Skin for one side of a toy robot's leg. A flat steel lever inside, 0.8 mm thick, carries the weight; a similar skin covers its other face. Datums: ankle axis and the lever's face.

- Ankle pin, 2 mm, already fitted when the skin goes on.
- Hip rod, 3 mm, 52 mm above. There the skin may stand at most 5.0 mm off the lever.
- A link moves inside, 0.4 to 1.2 mm off the lever and 7 mm behind its centreline. Its bushes, 4.0 mm at hip height and 3.0 mm at ankle height, pass through the skin and shift 0.9 mm up and down.
- Up to 3.3 mm above the ankle, the foot's opening leaves 4.4 mm off the lever and 12.7 mm to front and back.
- The lever has lugs 14 and 39 mm up, at its front and back edges, 11.25 mm out. Strips 3.4 mm wide cover both seams, with slots 1.7 mm wide and 3.2 mm high at the lugs for fastening. A tongue on each lug fills the middle 0.8 mm of its slot.
- Shape: full thigh and calf, grooved knee. Painted.
- 4,000 a year.

The lever takes the load, so this is only a skin: 0.35 mm DC01, tinned and lacquered flat, then formed, trimmed and pierced. Thigh and calf stand 5.6 mm off the lever and the knee groove 4.0 mm. At the hip it is 4.8 mm, which leaves 0.2 mm.

The wall at the seam is upright for 1.3 mm. With half the lever's thickness that makes half a strip's width, so the strip lies flat. Four 3 mm tabs beside the lugs pass through the strips and fold over.

The ankle pin is already in place, so the lower end is a fork with a slot open downward, 2.6 mm wide. The hip hole is 3.2 mm. It lines the skin up during folding and stays clear of the rod in use.

Behind it, a slot of 5.2 × 7.2 mm lets the hip bush move. A notch of 2.55 mm radius, set 0.45 mm high, does the same at the ankle.

The model, in CadQuery:

```python
"""Right leg half. x forward, y up, z off the lever's face; the ankle axis is at y = 10, as heights count from the floor.

Names in _Z are heights, along y here; LINK_Y lies along x.
"""

import math
import cadquery as cq

TIN = 0.35  # tinplate: DC01 that is tinned and lacquered in the flat, and then drawn
SLOT_PLAY = 0.2  # of a pin or rod in a cut opening
STEEL = 0.8  # sheet of the lever
HIP_Z = 62
ANKLE_Z = 10
LINK_Y = -7  # the levelling link stands behind the lever
TAB_W, TAB_REACH = 3, 2  # the seam tabs
LEG_DEPTH = 22.5
LEG = [(5, 3.9, 2.8), (13, 4.2, 2.8), (19, 5.1, 2.7), (26.5, 6, 2.7), (32, 5.6, 2.6), (35.6, 4.4, 2.2), (36.8, 4.8, 2.3),
       (38, 4.4, 2.2), (42, 5.4, 2.5), (48, 6, 2.6), (55, 5.4, 2.6), (61, 5.2, 2.8), (69, 5.2, 2.8)]
LEG_WALL = 1.3  # upright wall under the seam strip
LEG_TAB_Z = (24, 49)
LEG_ENDS = (10.5, 67)
LEG_FORK = (7, 7)  # width and lower end of the fork over the ankle pin
PIN_D = 2
LEVER_T = STEEL
ROD_D = 3
BUSH_WALL, BUSH_STEP = 0.5, 0.3  # a bush is pressed into the link up to its step


def blend(rows, at):
    """Rows at the shares `at` of their run, on curves through the given ones that never overshoot them."""
    steps = [max(math.dist(a[:2], b[:2]), math.dist(a[2:4], b[2:4]), abs(a[4] - b[4])) for a, b in zip(rows, rows[1:])]
    rates = [[(v - u) / h for u, v in zip(a, b)] for a, b, h in zip(rows, rows[1:], steps)]
    slopes = [rates[0], *([2 * p * q / (p + q) if p * q > 0 else 0 for p, q in zip(a, b)] for a, b in zip(rates, rates[1:])), rates[-1]]
    run, out = [sum(steps[:k]) for k in range(len(steps) + 1)], []
    for share in at:
        k = min(sum(start <= share * run[-1] for start in run), len(steps)) - 1
        h, t = steps[k], (share * run[-1] - run[k]) / steps[k]
        out.append(tuple((1 + 2 * t) * (1 - t) ** 2 * a + t * (1 - t) ** 2 * h * p + t * t * (3 - 2 * t) * b + t * t * (t - 1) * h * q
                         for a, b, p, q in zip(rows[k], rows[k + 1], slopes[k], slopes[k + 1])))
    return out


def across(rows):
    """Rows (height, half width, depth, fullness) of a symmetric shape, as rows from edge to edge."""
    return [(-w, z, w, z, depth, n) for z, w, depth, n in rows]


def ribs(shape, wall):
    """The points of each section of a drawn shape, `wall` under its skin."""
    rows, upright, count, points = shape
    grid = []
    for x0, y0, x1, y1, h, n in blend(rows, [k / count for k in range(count + 1)]):
        grid.append([])
        for k in range(points + 1):
            sin, cos = abs(math.sin(math.pi * k / points)), math.cos(math.pi * k / points)
            r = (sin ** n + abs(cos) ** n) ** (-1 / n)
            u = (1 - r * cos) / 2
            grid[-1].append(cq.Vector(x0 + (x1 - x0) * u, y0 + (y1 - y0) * u, upright + (h - upright) * r * sin))
    out = []
    for i, row in enumerate(grid):
        out.append([])
        for k, point in enumerate(row):
            along = grid[min(i + 1, count)][k] - grid[max(i - 1, 0)][k]
            around = row[k + 1] - row[k - 1] if 0 < k < points else cq.Vector(0, 0, -1 if k else 1)
            normal = around.cross(along) if 0 < i < count else (row[-1] - row[0]).cross(cq.Vector(0, 0, -1 if i else 1))
            out[-1].append(point - normal.normalized() * wall)
    return out


def pan(shape, wall=0.0):
    """A drawn shape as a solid that reaches below its rim at z = 0; with `wall`, the room inside it."""
    wires, upright = [], shape[1]
    for row in ribs(shape, wall):
        ways = [cq.Vector(0, 0, (row[1] - row[0]).Length), cq.Vector(0, 0, -(row[-1] - row[-2]).Length)]
        crown = cq.Edge.makeSpline(row, tangents=ways, parameters=list(range(len(row))), scale=False)
        feet = [cq.Vector(p.x, p.y, -upright - 4 * wall) for p in (row[-1], row[0])]
        corners = [row[-1], *feet, row[0]]
        wires.append(cq.Wire.assembleEdges([crown, *(cq.Edge.makeLine(a, b) for a, b in zip(corners, corners[1:]))]))
    return cq.Workplane(obj=cq.Solid.makeLoft(wires))


LEG_SHAPE = (across([(z, LEG_DEPTH / 2, w - LEVER_T / 2, n) for z, w, n in LEG]), LEG_WALL, 64, 16)
BUSH_SLOT = ROD_D + 2 * (BUSH_WALL + BUSH_STEP) + 0.6  # the hip bush swings in it

fork_length = LEG_ENDS[0] - LEG_FORK[1]
fork = (
    cq.Workplane("XY", origin=(0, LEG_FORK[1], 0))
    .rect(LEG_FORK[0], fork_length, centered=(True, False))
    .extrude(10)
    .edges("|Z and <Y")
    .fillet(min(LEG_FORK[0], fork_length) * 0.45)
)
openings = (
    cq.Workplane("XY")
    .moveTo(0, ANKLE_Z - 5)
    .slot2D(10 + PIN_D + 3 * SLOT_PLAY, PIN_D + 3 * SLOT_PLAY, 90)
    .moveTo(LINK_Y, ANKLE_Z + 0.45)
    .circle(PIN_D / 2 + BUSH_WALL + BUSH_STEP + 0.75)
    .moveTo(0, HIP_Z)
    .circle((ROD_D + SLOT_PLAY) / 2)  # a pin lines it up with the lever while the tabs are folded
    .moveTo(LINK_Y, HIP_Z)
    .slot2D(2 + BUSH_SLOT, BUSH_SLOT, 90)
    .extrude(10)
)
outline = (
    cq.Workplane("XY", origin=(0, LEG_ENDS[0], 0))
    .rect(2 * LEG_DEPTH, LEG_ENDS[1] - LEG_ENDS[0], centered=(True, False))
    .extrude(10)
    .union(fork)
    .cut(openings)
)

half = pan(LEG_SHAPE).cut(pan(LEG_SHAPE, TIN)).intersect(outline)

# a tab that starts `root` inside the wall and is folded up over the other sheet
root = 0.2
tab = (
    cq.Workplane("YZ", origin=(LEG_DEPTH / 2 + TIN, 0, 0))
    .rect(TAB_W, TAB_REACH, centered=(True, False))
    .extrude(TIN)
    .edges("|X and >Z")
    .fillet(min(TAB_W, TAB_REACH) * 0.45)
    .union(
        cq.Workplane("XY")
        .box(root + TIN, TAB_W, TIN, centered=(False, True, False))
        .translate((LEG_DEPTH / 2 - root, 0, 0))
    )
    .edges("|Y")
    .edges(">X")
    .edges("<Z")
    .fillet(0.9 * TIN)
)
for z in LEG_TAB_Z:
    half = half.union(tab.translate((0, z, 0))).union(tab.mirror("YZ").translate((0, z, 0)))

result = half
```
